A thruster's propeller runs in a duct, and one piece must carry that duct from the thruster's nose. Eight are needed a year, for use in seawater.

Datum: the nose's flat shoulder, with distances toward the propeller.
- The nose has a 75.8 mm spigot, 10 mm high, then tapers. Its shoulder reaches 100 mm diameter.
- Eight M4 × 25 screws on an 88 mm circle pass through this piece and 8 mm of nose into threads 10.5 mm deep.
- The duct has a 132 mm bore and a 3 mm wall, and starts at 18 mm. It has four 4.5 mm holes, 90° apart, at 27 mm; M4 × 10 screws enter from outside.
- The propeller is 129 mm across, so the duct must run true. Its hub and washer stay beyond 36 mm.
- Water must pass freely between nose and duct.
- A 250 N knock from the side may hit the duct's free end, at 98 mm.

Only 1.5 mm separates blade and duct, so concentricity comes first. The piece is turned as a dish from 6061 bar: a 76 mm bore on the nose's spigot, and an outside of 131.9 mm in the duct. Together these fits let the duct sit at most 0.15 mm off centre.

Milling then removes the dish between four arms, each 8 mm wide. They block about 9 % of the water's way. Radii of 5.5 mm join them to the ring.

The ring is 8 mm thick, which leaves 9 mm of each nose screw in its thread. The eight holes are placed so that every arm stands between two screws and a key can reach them. The arms end in pads 8 mm deep, tapped M4 right through for the duct.

A knock puts 250 × 71 / 124 = 143 N along the shaft and 125 N radially on opposite arms: about 110 MPa at the root, against 276 at yield. It is anodised and coated black; the bore and the pads' outer faces are masked from the coat, which would fill their gaps of 0.1 and 0.05 mm a side.

CAD program (build123d, mm):

```python
"""Strut ring. The nose's shoulder, from which the brief measures, lies at z = 78; z runs toward the propeller."""

import math
from collections import namedtuple
from functools import cache
from build123d import *

def sin(degrees):
    return math.sin(math.radians(degrees))


def cos(degrees):
    return math.cos(math.radians(degrees))


def ring_of(radius, count, z, start=0):
    """Points evenly spaced on a bolt circle."""
    return [(radius * cos(start + 360 * k / count), radius * sin(start + 360 * k / count), z) for k in range(count)]


Drilling = namedtuple("Drilling", "at along d depth size pitch thread sink ream", defaults=(0, 0, 0, 0, False))
COARSE = {3: 0.5, 4: 0.7, 5: 0.8, 6: 1, 8: 1.25, 10: 1.5}
CLEAR = {3: 3.4, 4: 4.5, 5: 5.5, 6: 6.6, 8: 9}
DOWN = (0, 0, -1)


def plain(at, along, d, depth, sink=0):
    return Drilling(at, along, d, depth, sink=sink)


def tapped(at, along, size, thread, pitch=None):
    """Tapped over the length thread, and drilled three pitches deeper."""
    pitch = pitch or COARSE[size]
    return Drilling(at, along, round((size - pitch) * 20) / 20, thread + 3 * pitch, size, pitch, thread)


BODY_R = 50
TIE_R = 44
NOSE_BOLTS = 8
BOLT_START = 22.5
STRUT_Z, STRUT_FLOOR_Z, STRUT_TOP_Z, STRUT_W, STRUTS, DUCT_SCREW_Z = 78, 86, 110, 8, 4, 105
DUCT_R = 69
DUCT_BORE_R = 66
STRUT_LIP_R, STRUT_LIP_Z = 48.5, 89  # between the arms the dish ends in a flat-topped lip, 2 wide, round the screw heads
STRUT_RING = [(38, STRUT_Z, 0.5), (BODY_R, STRUT_Z, 0.5), (BODY_R, 81), (DUCT_BORE_R - 0.05, 98), (DUCT_BORE_R - 0.05, STRUT_TOP_Z, 0.5), (58, STRUT_TOP_Z, 0.5),
              (58, 100), (51, STRUT_LIP_Z), (STRUT_LIP_R, STRUT_LIP_Z), (STRUT_LIP_R, STRUT_FLOOR_Z), (38, STRUT_FLOOR_Z, 0.5)]
STRUT_ROOT_R = 5.5
STRUT_FOOT_HOLES = [plain(p, DOWN, CLEAR[4], STRUT_FLOOR_Z - STRUT_Z + 1) for p in ring_of(TIE_R, NOSE_BOLTS, STRUT_FLOOR_Z, BOLT_START)]
STRUT_END_HOLES = [tapped((x, y, z), (-x / DUCT_BORE_R, -y / DUCT_BORE_R, 0), 4, 9.5) for x, y, z in ring_of(DUCT_BORE_R, STRUTS, DUCT_SCREW_Z)]


def corners(rows):
    """A half section's corners, each chamfer as its two ends."""
    points = []
    for before, here, after in zip(rows[-1:] + rows[:-1], rows, rows[1:] + rows[:1]):
        if len(here) == 2:
            points.append(here)
            continue
        for other in (before, after):
            share = here[2] / math.dist(here[:2], other[:2])
            points.append((here[0] + share * (other[0] - here[0]), here[1] + share * (other[1] - here[1])))
    return points


def section(rows):
    """The half section as a sketch on XZ, to be revolved about Z."""
    with BuildSketch(Plane.XZ) as sketch:
        with BuildLine():
            Polyline(*corners(rows), close=True)
        make_face()
    return sketch.sketch


@cache
def drilled_room(d, depth, size, thread, sink):
    """What drill, tap and countersink take away, down from z = 0."""
    mouth = (size or d) / 2
    rows = [(0, 0.5), (0, -depth - 0.3 * d), (d / 2, -depth)]
    if size:
        rows += [(d / 2, -thread), (mouth, -thread)]
    rows += [(mouth, mouth - sink / 2), (sink / 2, 0), (sink / 2, 0.5)] if sink else [(mouth, 0.5)]
    with BuildPart() as room:
        revolve(section(rows), Axis.Z)
    return room.part


def drill(holes):
    add([Plane(h.at, z_dir=-Vector(h.along)).location * drilled_room(h.d, h.depth, h.size, h.thread, h.sink) for h in holes], mode=Mode.SUBTRACT)


def strut_plan():
    """The ring with its four arms, seen along the shaft."""
    with BuildSketch() as plan:
        Circle(BODY_R + 0.5)
        with PolarLocations(0, STRUTS):
            Rectangle(DUCT_R + 2, STRUT_W, align=(Align.MIN, Align.CENTER))
        fillet([v for v in plan.vertices() if abs(math.hypot(v.X, v.Y) - BODY_R - 0.5) < 0.01], STRUT_ROOT_R)
    return plan.sketch


with BuildPart() as ring:
    revolve(section(STRUT_RING), Axis.Z)
    extrude(strut_plan(), STRUT_TOP_Z + 1, mode=Mode.INTERSECT)
    drill(STRUT_FOOT_HOLES + STRUT_END_HOLES)

result = ring.part
```
